- The user spins this part to open and close a drill chuck. It also holds the two halves of the chuck's nut together.
- Datum: nose face z = 0, rear positive. It goes on from the rear.
- Nut: seat 39.05 mm js6 from z = 28 to 36, its last 1 mm tapered; a 42 mm shoulder at z = 28.
- Fixed body inside: flanges 36.9 mm across at z 36 to 38 and 56.5 to 58.5. The rear one may guide this part.
- Jaw tails sweep out to 19.9 mm radius at z = 56 and must stay covered.
- Outside diameter: at most 48 mm.
- Hand torque up to 2 N m, passed to the nut without slip; oily fingers, chips, damp storage.
- Quantity: 100,000 a year.

A thin ring with a precise bore is turned from S355 tube, which leaves little metal to remove, then blackened.

The seat is 39 mm JS7, so the fit on the nut is 0.03 to 0.07 mm tight. That grips both halves and carries the hand torque without keys or screws. A 1 mm lead-in at the front starts the press, and the front face stops on the nut's shoulder.

Toward the rear the bore widens to 40.2 mm, which clears the jaw tails by 0.2 mm. It then closes to a 37 mm lip that runs on the rear flange with 0.05 mm a side. Seat and lip are bored in one holding to stay in line.

Two diamond-knurled bands, each 6 mm wide and 42.7 mm across, give oily fingers a hold. The wall under the rear band's valleys is 0.95 mm. The front tapers to 41.5 mm, and the rear edge is rounded 2 mm.

The part in CadQuery (millimetres):

```python
"""Sleeve."""

import math

import cadquery as cq

EDGE = 0.5
FLANGE_Z = 56.5
SEAT_D = 39
LEAD_IN = 0.25
LEAD_IN_L = 1
SLEEVE_D, SLEEVE_FRONT_D, SLEEVE_Z, SLEEVE_END, SLEEVE_TAPER, SLEEVE_ROUND = 42.5, 41.5, 28, 58, 2, 2
BAND_STARTS, BAND_W, RECESS = (35.5, 48), 6, 0.15
KNURL_D, KNURL_DEPTH, KNURL_TEETH, KNURL_ROWS = 42.7, 0.3, 112, 3  # DIN 82 RGE 1.2
CHAMBER_D, CHAMBER_Z, CHAMBER_RAMP = 40.2, 53, 2  # room for the jaw tails
LIP_D = 37  # runs on the body's rear flange
BANDS = [(z, z + BAND_W) for z in BAND_STARTS]


def turned(*profile):
    """A solid of revolution from points (r, z)."""
    return cq.Workplane("YZ").polyline(profile).close().revolve(360, (0, 0, 0), (0, 1, 0))


def knurl():
    """One band of diamond knurl: staggered rows of four-sided points."""
    rows = 2 * KNURL_ROWS

    def node(i, j, depth):
        radius, angle = KNURL_D / 2 - depth, math.pi * i / KNURL_TEETH
        return cq.Vector(radius * math.cos(angle), radius * math.sin(angle), BAND_W * j / rows)

    def facet(points):
        return cq.Face.makeFromWires(cq.Wire.makePolygon(points, close=True))

    faces = []
    for j in range(rows + 1):
        for i in range(j % 2, 2 * KNURL_TEETH, 2):
            foot = [(i - 1, j), (i, j - 1), (i + 1, j), (i, j + 1)]
            faces += [facet([node(i, j, 0), node(*a, KNURL_DEPTH), node(*b, KNURL_DEPTH)])
                      for a, b in zip(foot, foot[1:] + foot) if 0 <= min(a[1], b[1]) and max(a[1], b[1]) <= rows]
    faces += [facet([node(i, j, i % 2 * KNURL_DEPTH) for i in range(2 * KNURL_TEETH)]) for j in (0, rows)]
    return cq.Workplane(obj=cq.Solid.makeSolid(cq.Shell.makeShell(faces)))


r, core = SLEEVE_D / 2, KNURL_D / 2 - 2 * KNURL_DEPTH
(start, front), (rear, end) = BANDS

# Tapered front, two knurled bands and the recess between them
sleeve = turned((0, SLEEVE_Z), (SLEEVE_FRONT_D / 2, SLEEVE_Z), (r, SLEEVE_Z + SLEEVE_TAPER), (r, start),
                (core, start), (core, front), (r, front), (r - RECESS, front + EDGE), (r - RECESS, rear - EDGE),
                (r, rear), (core, rear), (core, end), (r, end), (r, SLEEVE_END), (0, SLEEVE_END))
sleeve = sleeve.faces(">Z").edges().fillet(SLEEVE_ROUND)
band = knurl()
sleeve = sleeve.union(band.translate((0, 0, start))).union(band.translate((0, 0, rear)))

# Lead-in, seat, chamber for the jaw tails, and lip
sleeve = sleeve.cut(
    turned((0, SLEEVE_Z), (SEAT_D / 2 + LEAD_IN, SLEEVE_Z), (SEAT_D / 2, SLEEVE_Z + LEAD_IN_L),
           (SEAT_D / 2, CHAMBER_Z - CHAMBER_RAMP), (CHAMBER_D / 2, CHAMBER_Z), (CHAMBER_D / 2, FLANGE_Z),
           (LIP_D / 2, FLANGE_Z), (LIP_D / 2, SLEEVE_END), (0, SLEEVE_END)))

result = sleeve
```
